Behind the mast of a glazing robot, a welded box holds the steering gear and carries the ballast. This piece closes the box's rear and holds the rear ballast stack.

Requirements, from the centreline and the box's underside:
- The box's two side plates are 20 mm thick, with outer faces 77 mm either side. They are 232 mm high and end square at this piece.
- A 12 mm floor plate ends in the same plane, and a 12 mm cover lies on top.
- More ballast slabs lie flat against the side plates' outer faces, and reach to 2 mm short of this piece's rear face.
- Ballast stack: eight steel slabs, 160 mm deep and 189 kg in all, hung flat against the rear face. Their centre of mass is 116 mm up. The slabs will be holed to suit, and must come off again.
- The machine jolts over site floors; allow three times the weight.
- Nothing may stand into the box, where a gear turns.
- Yearly need: 120.

A flat S355 plate does all of it: 154 × 232 × 20 mm, plasma-cut. It covers the ends of both side plates, so the welds run round the outside of the box. On the sides they must end flush, because slabs lie there too, and square edges would leave them no groove: a bead would hold the slabs off, and grinding it flush would take most of the weld away. So the plate has a 6 mm × 45° chamfer along the two upright edges that meet the side plates' outer faces; the welds fill it and are ground flush.

The slabs hang on two M20 studs, tapped straight into the plate. At 20 mm the thread is one diameter long, and no nut is needed on the gear's side.

The studs stand on the centreline, 75 and 197 mm up, above and below the stack's centre of mass. The stack's weight acts 80 mm behind the face. With jolts that is 3 × 1.85 × 0.08 = 0.44 kN·m, and over the 122 mm between the studs it pulls 3.6 kN, which is little for an M20.

CAD program (OpenSCAD, mm):

```openscad
// Carrier end. z is measured from the ground, so the box's underside is at z = 420; the rear face is at x = 0, and the box lies toward +x.

$fn = 96;

HEAVY = 20;
MAST_Y = 57;
CARRIER_Z = [420, 652];
CARRIER_Y = MAST_Y + HEAVY;
END_BOLTS = [[0, 617], [0, 495]];
WELD_GROOVE = 6;  // the welds to the side plates fill it, and are ground flush
eps = 0.1;

// Cuts round holes along x, at [y, z] points.
module holes(d, points) {
    for (p = points)
        translate([-eps, p[0], p[1]])
            rotate([0, 90, 0])
                cylinder(d = d, h = HEAVY + 2 * eps);
}

module end() {
    difference() {
        translate([0, 0, CARRIER_Z[0]])
            linear_extrude(height = CARRIER_Z[1] - CARRIER_Z[0])
                polygon([
                    [0, -CARRIER_Y],
                    [HEAVY - WELD_GROOVE, -CARRIER_Y],
                    [HEAVY, -CARRIER_Y + WELD_GROOVE],
                    [HEAVY, CARRIER_Y - WELD_GROOVE],
                    [HEAVY - WELD_GROOVE, CARRIER_Y],
                    [0, CARRIER_Y]
                ]);
        holes(20, END_BOLTS);
    }
}

end();
```
